Wanted: the rigid centre of a 136 mm robot wheel, 800 a year, for indoor floors. Datum: the wheel's mid-plane, outward positive.
- The solid rubber tyre is 24 mm wide and starts at 88 mm diameter. It is moulded round this part, and must neither turn on it nor come off sideways.
- The hub's shoulder, 22 mm across, meets the wheel at -12 mm.
- Its spigot is 17.8 mm in diameter and ends at +10.5 mm. Over its last 12 mm it has two flats 15.8 mm apart.
- A 22 mm washer clamps the wheel from outside, at +11 mm.
- Load: 78 N radial. Torque is 0.98 N m, with peaks of 2.6 N m.
- It should be light, as the robot is lifted by hand.

At 800 a year, with flats, a tyre key and openings all in one piece, moulding fits, and 30 % glass in PA6 gives the stiffness. The mould parts on the mid-plane, and the openings taper 1 degree to either side.

The rim is 3 mm thick. A bead 3 mm wide stands up from it to 102 mm diameter, with twelve 3 mm holes. Rubber flows through them, so the tyre is held against both turning and side pull.

Between boss and rim, four round openings with 2.5 mm walls act as spokes, with four windows between them. Where these walls run together, small blind holes core out the thick spots, which would otherwise sink.

The boss is 23 mm long, so the washer bears on it and not on the spigot. Its 18 mm bore has flats 16 mm apart over the outer half. A 2.6 N m peak presses their edges with about 20 MPa, which this nylon bears.

CAD program (CadQuery, mm):

```python
"""Wheel centre. Parted on z = 0; the outer side is +z."""

import math
import cadquery as cq

WHEEL_WIDTH = 24
RIM_D, RIM_BORE, RIM_WIDTH, SPOKE_WIDTH, DRAFT = 88, 82, 23, 18, 1
BEAD_D, BEAD_WIDTH, BEAD_HOLE, BEAD_HOLES = 102, 3, 3, 12  # keys the tyre to the rim
EYE_D, EYE_AT, EYE_WALL, WINDOW_FROM, VENT_D, VENT_AT = 27.5, 27, 2.5, 22, 6.5, 15.8
CORE_PIN, CORE_PINS, CORE_FLOOR = 2.5, [(41, 16), (12, 24)], 2.5  # radius, and angle from an eye; on the inner side
BOSS_D, BOSS_LENGTH, WHEEL_BORE, WHEEL_FLATS = 24.5, 23, 18, 16
HUB_COLLAR = 11.5
HUB_LENGTH = 34
HUB_FLATS_LENGTH = 12
SIDES = (-1, 1)  # the two sides of an eye


def way(angle, length=1):
    return (length * math.cos(math.radians(angle)), length * math.sin(math.radians(angle)))


WHEEL_STEP = HUB_LENGTH - HUB_COLLAR - HUB_FLATS_LENGTH + 0.5 - WHEEL_WIDTH / 2  # where the bore's flats begin


def wheel_openings():
    """Four round eyes, and between them four windows and four small holes."""
    return (
        cq.Sketch()
        .circle(RIM_BORE / 2)
        .circle(WINDOW_FROM, mode="s")
        .parray(EYE_AT, 45, 360, 4)
        .circle(EYE_D / 2 + EYE_WALL, mode="s")
        .reset()
        .clean()
        .vertices()
        .fillet(1.5)
        .reset()
        .parray(EYE_AT, 45, 360, 4)
        .circle(EYE_D / 2)
        .reset()
        .parray(VENT_AT, 0, 360, 4)
        .circle(VENT_D / 2)
        .reset()
    )


lean, inner, outer = math.tan(math.radians(DRAFT)), -WHEEL_WIDTH / 2, BOSS_LENGTH - WHEEL_WIDTH / 2
half = [(BOSS_D / 2, SPOKE_WIDTH / 2), (RIM_BORE / 2 + 0.4, SPOKE_WIDTH / 2), (RIM_BORE / 2 + 0.6, RIM_WIDTH / 2), (RIM_D / 2, RIM_WIDTH / 2),
        (RIM_D / 2 + lean * RIM_WIDTH / 2, BEAD_WIDTH / 2), (BEAD_D / 2 - 0.1, BEAD_WIDTH / 2)]
centre = (
    cq.Workplane("XZ")
    .polyline([(0, inner), (BOSS_D / 2 - 0.2, inner), *[(r, -z) for r, z in half], (BEAD_D / 2, 0), *half[::-1], (BOSS_D / 2 - 0.2, outer), (0, outer)])
    .close()
    .revolve(360, (0, 0, 0), (0, 1, 0))
)

openings = wheel_openings()
for side in SIDES:
    centre = centre.cut(cq.Workplane("XY").placeSketch(openings).extrude(side * RIM_WIDTH / 2, taper=-DRAFT))

bead_holes = (
    cq.Workplane("XY")
    .polarArray((RIM_D + BEAD_D) / 4, 15, 360, BEAD_HOLES)
    .circle(BEAD_HOLE / 2)
    .extrude(WHEEL_WIDTH / 2, both=True)
)
centre = centre.cut(bead_holes)

cores = (  # cores out the walls where they meet
    cq.Workplane("XY", origin=(0, 0, SPOKE_WIDTH / 2 - CORE_FLOOR))
    .pushPoints([way(45 + 90 * k + side * angle, radius) for radius, angle in CORE_PINS for k in range(4) for side in SIDES])
    .circle(CORE_PIN / 2)
    .extrude(-WHEEL_WIDTH, taper=-DRAFT / 2)
)
centre = centre.cut(cores)

bore = (
    cq.Workplane("XY", origin=(0, 0, WHEEL_STEP))
    .circle(WHEEL_BORE / 2)
    .extrude(inner - WHEEL_STEP, taper=-DRAFT / 2)
)
flats = (
    cq.Workplane("XY", origin=(0, 0, WHEEL_STEP))
    .placeSketch(cq.Sketch().circle(WHEEL_BORE / 2).rect(BOSS_D, WHEEL_FLATS, mode="i").clean())
    .extrude(outer - WHEEL_STEP, taper=-DRAFT / 2)
)
centre = centre.cut(bore).cut(flats)

result = centre
```
